- A hollow hub in a robot's wrist joint. It joins a mitre gear to the wave generator of a strain-wave reducer and turns with both.
- Datum: the forearm's axis, with heights along the joint's axis.
- Mitre gear: 25 mm bore with a 3 mm keyway, from 20 to 28.5.
- Wave generator: the same bore and keyway, from 28.5 to 35.5.
- Inside, the hub turns on two ball bearings of 15 × 21 × 4, which begin at 19.2 and 37. They stand on a 15 mm sleeve, which turns slowly with the wrist's head.
- Screw heads come down to 48.5 above it.
- Torque 1.6 N·m at most; 3,700 rpm; runs in grease.
- 300 a year.

Only 2 mm is left between the bearings' outer rings and the 25 mm bores of gear and generator. That calls for steel: C45, turned, then keyseated.

- Gear and generator are pushed on from below against a 29 mm shoulder at 35.5. A snap ring in a groove just under the gear holds the pair.
- One keyway, 3 mm wide and 10 long, serves both. It runs from 24 to 34, between the bearing seats. Over a seat its floor would be under 0.2 mm thick; over the 19 mm middle bore it is 1.2.
- The gear has about 3 mm of straight key: 1,600 / 12.5 = 128 N on 3 × 1.2 mm is 36 MPa.
- Both bearing seats are bored to 21.03, for retaining compound, and end on shoulders.
- The hub is 24 mm long and stops at 41, flush with the upper bearing.

CAD program (build123d, mm):

```python
"""Wave hub."""

import math
from typing import NamedTuple
from build123d import *

FLOOR = Location()
FRONT = (1, 0, 0)
RING_LEAD = (0.75, 1.3)  # width and depth of the 30 degree lead-in that an O-ring enters over
BOND = 0.03  # play of a bearing ring that is set in retaining compound
CUT = Mode.SUBTRACT


def corners_of(a, b, centre=(0, 0), r=0):
    """The corners of a rectangle that reaches a and b to each side, with a radius if one is given."""
    return [(centre[0] + i * a, centre[1] + j * b, r)[:3 if r else 2] for i, j in ((-1, -1), (1, -1), (1, 1), (-1, 1))]


def spot(axis, h, u, v):
    return Vector({"x": (h, u, v), "y": (u, h, v), "z": (u, v, h)}[axis])


def rounded(corners, inset=0):
    """An outline of corners (u, v) or (u, v, radius), moved inward by inset: (start, middle, end) of each corner's arc."""
    points = [Vector(*c[:2]) for c in corners]
    sense = math.copysign(1, sum(a.cross(b).Z for a, b in zip(points, points[1:] + points[:1])))
    arcs = []
    for k, corner in enumerate(corners):
        a, b = (points[k] - points[k - 1]).normalized(), (points[(k + 1) % len(points)] - points[k]).normalized()
        m, n = Vector(-a.Y, a.X) * sense, Vector(-b.Y, b.X) * sense
        tip, turn = points[k] + (m + n) * (inset / (1 + m.dot(n))), math.atan2(a.cross(b).Z, a.dot(b))
        r = max(corner[2] - inset * math.copysign(1, turn * sense), 1) if len(corner) > 2 else 0
        leg = r * abs(math.tan(turn / 2))
        arcs.append((tip - a * leg, tip + (b - a).normalized() * r * (1 / math.cos(turn / 2) - 1) if r else None, tip + b * leg))
    return arcs


def outline(axis, h, corners, inset=0):
    arcs, edges = [[p and spot(axis, h, p.X, p.Y) for p in arc] for arc in rounded(corners, inset)], []
    for arc, after in zip(arcs, arcs[1:] + arcs[:1]):
        if arc[1]:
            edges.append(Edge.make_three_point_arc(*arc))
        if (after[0] - arc[2]).length > 1e-6:
            edges.append(Edge.make_line(arc[2], after[0]))
    return Face(Wire(edges))


def chamfered(profile):
    """A turned profile of (diameter, height) or (diameter, height, chamfer), as plain (radius, height) points."""
    points, out = [Vector(p[0] / 2, p[1]) for p in profile], []
    for k, p in enumerate(profile):
        ends = [points[k] + (points[j % len(points)] - points[k]).normalized() * p[2] for j in (k - 1, k + 1)] if len(p) > 2 else [points[k]]
        out += [(e.X, e.Y) for e in ends]
    return out


def half(profile, place=FLOOR):
    """A turned profile as a face to revolve, with its axis: the z of place."""
    face = Face(Wire.make_polygon([(r, 0, h) for r, h in chamfered(profile)]))
    return dict(profiles=face.moved(place), axis=Axis.Z.located(place))


class Bore(NamedTuple):
    """A stepped bore along -z of place: it starts at mouth; each step is (diameter, height of its floor)."""

    place: Location
    mouth: float
    steps: list
    lead: float = 0.5  # chamfer at the mouth
    sealed: float = 0  # diameter of the step that an O-ring enters

    def profile(self):
        points, top = [(0, self.mouth)], self.mouth
        for d, floor in self.steps:
            wide, deep = RING_LEAD if d == self.sealed else (self.lead, self.lead) if top == self.mouth else (0, 0)
            points += [(d + 2 * wide, top)] * bool(wide) + [(d, top - deep), (d, floor)]
            top = floor
        return points + [(0, top)]


def cutters(*features):
    """The solids that holes and bores take away."""
    solids = []
    for feature in features:
        face = half(feature.profile())["profiles"]
        solid = Solid.revolve(face, 360, Axis.Z)
        solids += [solid.moved(place) for place in ([feature.place] if isinstance(feature, Bore) else feature.places())]
    return solids


def turned(profile, *holes):
    with BuildPart() as piece:
        revolve(**half(profile))
        if holes:
            add(cutters(*holes), mode=CUT)
    return piece.part


def ring_seat(bearing):
    return bearing[1] + BOND


def journal(bearing):
    return bearing[0] - BOND


class Key(NamedTuple):
    """A parallel key to DIN 6885, which lies along z on the +x side of its shaft."""

    width: float
    height: float
    sunk: float
    length: float

    def slot(self, z):
        return corners_of(self.width / 2, self.length / 2, (0, z), self.width / 2)

    def top(self, shaft):
        return shaft / 2 - self.sunk + self.height

    def hub_way(self, shaft):
        reach = self.top(shaft) + 0.2
        return corners_of(reach / 2, self.width / 2, (reach / 2, 0))


class CupSet(NamedTuple):
    """Strain-wave cup set, at its heights along the joint's axis, with the cup's floor up."""

    spline_d: float
    spline_z: tuple
    spline_pcd: float
    cup_d: float
    floor: float
    boss: tuple  # diameter and thickness
    bore: float
    pcd: float
    ratio: int


J5_SET = CupSet(70, (28, 35.5), 62, 51.5, 59, (32, 3.5), 16, 24, 50)  # size 20; it follows the mitre gears, so their play, and the twist of the long tube in the forearm that drives them, reach the head divided by 50
J5_BEARING = (60, 76, 8)


class Circlip(NamedTuple):
    """DIN 471, or a snap ring without lugs."""

    shaft: float
    groove: float
    thickness: float = 1.2
    width: float = 1.3

    def cut(self, z):
        """Its groove in a rising profile, from z upward."""
        return [(self.shaft, z), (self.groove, z), (self.groove, z + self.width), (self.shaft, z + self.width)]


class Mitre(NamedTuple):
    """A mitre gear: the apex of its cone is the origin, its hub is up."""

    module: float
    teeth: int
    face: float
    bore: float
    hub: float
    front: float
    back: float


TUBE_KEY = Key(3, 3, 1.8, 10)
WAVE_MITRE = Mitre(1.5, 30, 7, 25, 32, 20, 28.5)
FLAT_DEPTH = 0.5
MITRE_KEY_Z, HUB_BEARING, HUB_BEARING_Z = 29, (15, 21, 4), (19.2, 37)
RING_15, RING_25, RING_60 = (Circlip(d, groove, 0.9, 1) for d, groove in ((journal(HUB_BEARING), 14.2), (WAVE_MITRE.bore, 23.9), (journal(J5_BEARING), 58.2)))
WAVE_HUB_TOP = HUB_BEARING_Z[1] + HUB_BEARING[2]
WAVE_HUB_END, WAVE_HUB_BORE, WAVE_HUB_D = 17, 19, 29
WAVE_HUB_PROFILE = [(WAVE_HUB_BORE, HUB_BEARING_Z[0] + HUB_BEARING[2]), (ring_seat(HUB_BEARING), HUB_BEARING_Z[0] + HUB_BEARING[2]), (ring_seat(HUB_BEARING), WAVE_HUB_END, 0.3), (WAVE_MITRE.bore, WAVE_HUB_END, 0.3),
                    *RING_25.cut(WAVE_MITRE.front - RING_25.width), (WAVE_MITRE.bore, J5_SET.spline_z[1]), (WAVE_HUB_D, J5_SET.spline_z[1]), (WAVE_HUB_D, WAVE_HUB_TOP, 0.5), (ring_seat(HUB_BEARING), WAVE_HUB_TOP, 0.3),
                    (ring_seat(HUB_BEARING), HUB_BEARING_Z[1]), (WAVE_HUB_BORE, HUB_BEARING_Z[1])]


def shaft(profile, *holes, keys=(), flats=()):
    """A turned piece with keyways of (diameter, height), and flats of (diameter, height, length)."""
    with BuildPart() as piece:
        add(turned(profile, *holes))
        for d, z in keys:
            extrude(outline("x", d / 2 - TUBE_KEY.sunk, TUBE_KEY.slot(z)), TUBE_KEY.height, dir=FRONT, mode=CUT)
        for d, z, length in flats:
            extrude(outline("x", d / 2 - FLAT_DEPTH, corners_of(d / 2, length / 2, (0, z))), 1, dir=FRONT, mode=CUT)
    return piece.part


result = shaft(WAVE_HUB_PROFILE, keys=[(WAVE_MITRE.bore, MITRE_KEY_Z)])
```
